A toy robot's head is turned by hand, 45° each way, on this part. Heights are from the top of the torso's deck, on the neck's axis.

- Deck: 2 mm thick, bore 20.3, in front and rear halves that close round the part.
- Stop rib under the deck: 3.6 wide, 2.6 high, from 10.3 in front of the axis forwards.
- One-piece collar on the deck, pushed on from below: bore 24.66 up to 2.5 high, 32.4 above.
- A greased 22 × 1.5 O-ring rubs in the collar's bore and holds the pose.
- Head, also in halves: bore 32.2; groove 36.2 across and 1.66 high, its top at 11.3; slots left and right, 5.1 wide and 41.3 over both.
- Battery box: roof 4.9 below datum, from 10 behind the axis.
- Eight wires of up to 0.8 mm pass through.
- Load: 0.88 N m against the stop.
- 60,000 a year, indoor use.

The part must turn in ABS without seizing and pass wires, so it is a hollow acetal moulding with a bore of at least 16 mm.

The journal is 20 mm across. Below the deck a 24 mm flange keeps the head on, and still passes the collar's 24.66 bore. A gap in its front leaves flat flanks that meet the stop rib at 45°. There 0.88 N m at 11 mm makes 80 N on 4 mm², or 20 MPa. The flange is 2.6 mm thick at these flanks and 1.5 behind, which leaves 1.3 mm above the battery box.

The O-ring sits on a 22 mm diameter. The collar leaves it 1.33 mm, so it is squeezed by 0.17.

On top, a 36 mm rim and two keys, 41 mm over both, lock into the head's seam. Two slides form the waist between the flanges; the rest is drawn along the axis.

The part in FreeCAD (millimetres):

```python
"""Neck. Two keys lie in the head's seam. It turns in the torso's deck, its O-ring rubs in the collar, and its flange has a gap for the stop rib.
Z = 0 lies 28.6 below the top of the deck, on the neck's axis; the front is -Y."""

import math
import FreeCAD as App
import Part
from FreeCAD import Vector

WALL = 2.0
GAP = 0.15
STOP, STOP_H = 3.6, 2.6  # width and height of the neck's stop rib
DECK_Z, COLLAR_FLANGE = 28.6, 2.5
NECK_D, NECK_RANGE = 32, 45
NECK_JOURNAL_D, NECK_FLANGE_D = 20, 24
NECK_RING_D = 22
NECK_CORD_FITTED = 1.33
NECK_GROOVE = 1.75
COLLAR_BORE = NECK_RING_D + 2 * NECK_CORD_FITTED
NECK_TOP, NECK_RIM_D, NECK_KEY, FLANGE_T = 39.8, 36, (41, 5), 1.5
NECK_FOOT = DECK_Z + COLLAR_FLANGE + GAP


def stop_gap(half_angle, inner_r, z0, z1):
    """The part of a flange, about -Y, that is left out for a stop rib."""
    apex = (STOP / 2 + 0.03) / math.sin(math.radians(half_angle))
    dx, dy = 30 * math.sin(math.radians(half_angle)), 30 * math.cos(math.radians(half_angle))
    points = [(0, apex), (-dx, apex - dy), (0, -40), (dx, apex - dy), (0, apex)]
    wedge = Part.Face(Part.makePolygon([Vector(x, y, z0) for x, y in points])).extrude(Vector(0, 0, z1 - z0))
    return wedge.cut(Part.makeCylinder(inner_r, z1 - z0 + 2, Vector(0, 0, z0 - 1)))


under, over, groove = DECK_Z - WALL - 0.05, DECK_Z + 0.05, NECK_FOOT - NECK_GROOVE
r, journal, lip = NECK_D / 2, NECK_JOURNAL_D / 2, COLLAR_BORE / 2 - GAP
profile = [(journal - 2, under - 0.45), (journal - 1.95, under - STOP_H), (NECK_FLANGE_D / 2, under - STOP_H), (NECK_FLANGE_D / 2, under), (journal, under), (journal, over),
           (lip, over), (lip, groove), (NECK_RING_D / 2, groove), (NECK_RING_D / 2, NECK_FOOT), (r, NECK_FOOT), (r, NECK_TOP - FLANGE_T), (NECK_RIM_D / 2, NECK_TOP - FLANGE_T),
           (NECK_RIM_D / 2, NECK_TOP), (r - 1.7, NECK_TOP), (r - 1.9, NECK_FOOT + 2), (r - 2.4, NECK_FOOT + 1.5), (journal - 1.2, NECK_FOOT + 1.5), (journal - 1.9, NECK_FOOT + 0.8)]
wire = Part.makePolygon([Vector(x, 0, z) for x, z in profile + profile[:1]])
neck = Part.Face(wire).revolve(Vector(0, 0, 0), Vector(0, 0, 1), 360)

key_x, key_y = NECK_KEY
keys = Part.makeBox(key_x, key_y, FLANGE_T, Vector(-key_x / 2, -key_y / 2, NECK_TOP - FLANGE_T))
keys = keys.makeFillet(0.3, [e for e in keys.Edges if e.BoundBox.ZLength > FLANGE_T / 2])
keys = keys.cut(Part.makeCylinder(r, FLANGE_T + 2, Vector(0, 0, NECK_TOP - FLANGE_T - 1)))
neck = neck.fuse(keys).removeSplitter()

neck = neck.cut(Part.makeBox(30, 16, under - FLANGE_T, Vector(-15, -1, 0)))  # clears the battery box
neck = neck.cut(stop_gap(NECK_RANGE, journal, under - 3, under))

result = neck.removeSplitter()
Part.show(result)
```
